- Carries the plain rear wheel that a rubber track runs round on a small tracked carrier.
- Datum: the wheel's middle plane, on the axle's axis.
- A steel wheel disc, 168 mm outside, 20 mm thick and bored 70.3 mm, is fixed centrally round it for good.
- Two 6204 bearings (20 × 47 × 14 mm) have their outward faces 35 mm each side of the datum.
- Outside each bearing, a 47 × 7 mm lip seal runs on a 28 mm spacer.
- The fork's arms stand 53.3 mm each side of the datum.
- The track's guide horns come within 66 mm of the axis.
- Radial load reaches 11 kN at full track pull, at about 70 rpm.
- Works in mud, water and disinfectant; the bearings are packed with grease.
- 80 needed a year.

The hub must hold two bearings in line after a disc has been welded round it. I turn it from S355 bar, which welds well, and bore the bearing seats only after welding, so the weld's shrinkage doesn't reach them.

The 70 mm outside suits the disc and leaves 11.5 mm of wall round each seat. It also stays 31 mm clear of the track's horns. Each seat is 21 mm deep, for a 14 mm bearing with a 7 mm seal outside it, which makes the hub 84 mm long. The seat is 0.02 mm under the bearing's 47 mm, so the outer ring can't creep as the hub turns.

Between the seats the bore narrows to 40 mm. That leaves a 3.5 mm shoulder for each outer ring, and room for grease. At 11 kN each bearing carries 5.5 kN, below a 6204's static rating of about 6.5 kN.

CAD program (build123d, mm):

```python
"""Idler hub."""

import math
from build123d import *

LEAD = 0.5  # lead-in chamfer
PRESS = 0.02  # a bearing's seat, N7, is so much under its ring
B6204 = (20, 47, 14)
SEAL_W = 7
HUB_D, IDLER_HUB_W = 70, 84
ADD = Mode.ADD
DOWN = (0, 0, -1)
FORE = (0, 1, 0)


def outline(corners):
    """A face from corners (u, v) or (u, v, radius)."""
    points, turns = [Vector(*c[:2]) for c in corners], []
    for k, p in enumerate(points):
        a, b = (points[k - 1] - p).normalized(), (points[(k + 1) % len(points)] - p).normalized()
        r, half = (corners[k][2] if len(corners[k]) > 2 else 0), math.radians(a.get_angle(b)) / 2
        turns.append((p + a * (r / math.tan(half)), p + (a + b).normalized() * (r / math.sin(half) - r),
                      p + b * (r / math.tan(half))) if r else (p,))
    with BuildSketch() as face:
        with BuildLine():
            for turn, following in zip(turns, turns[1:] + turns[:1]):
                if len(turn) == 3:
                    ThreePointArc(*turn)
                if (following[0] - turn[-1]).length > 1e-6:
                    Line(turn[-1], following[0])
        make_face()
    return face.sketch


def turned(profile, axis="z", at=Location(), mode=ADD):
    """Revolves corners (radius, position along the axis[, fillet])."""
    with BuildPart() as body:
        face = outline(profile)
        with BuildSketch({"z": Plane.XZ, "y": Plane.XY, "x": Plane(origin=(0, 0, 0), x_dir=FORE, z_dir=DOWN)}[axis]):
            add(face)
        revolve(axis={"x": Axis.X, "y": Axis.Y, "z": Axis.Z}[axis])
    add(at * body.part, mode=mode)


def bearing_bore(half, through):
    """Corners of a bore with a seat for a 6204 and its seal at each end, from +z to -z."""
    seat, floor = (B6204[1] - PRESS) / 2, half - SEAL_W - B6204[2]
    end = [(seat + LEAD, half), (seat, half - LEAD), (seat, floor), (through / 2, floor)]
    return end + [(r, -z) for r, z in end[::-1]]


half, r = IDLER_HUB_W / 2, HUB_D / 2
with BuildPart() as part:
    turned([(r - 1, -half), (r, 1 - half), (r, half - 1), (r - 1, half)] + bearing_bore(half, 40))

result = part.part
```
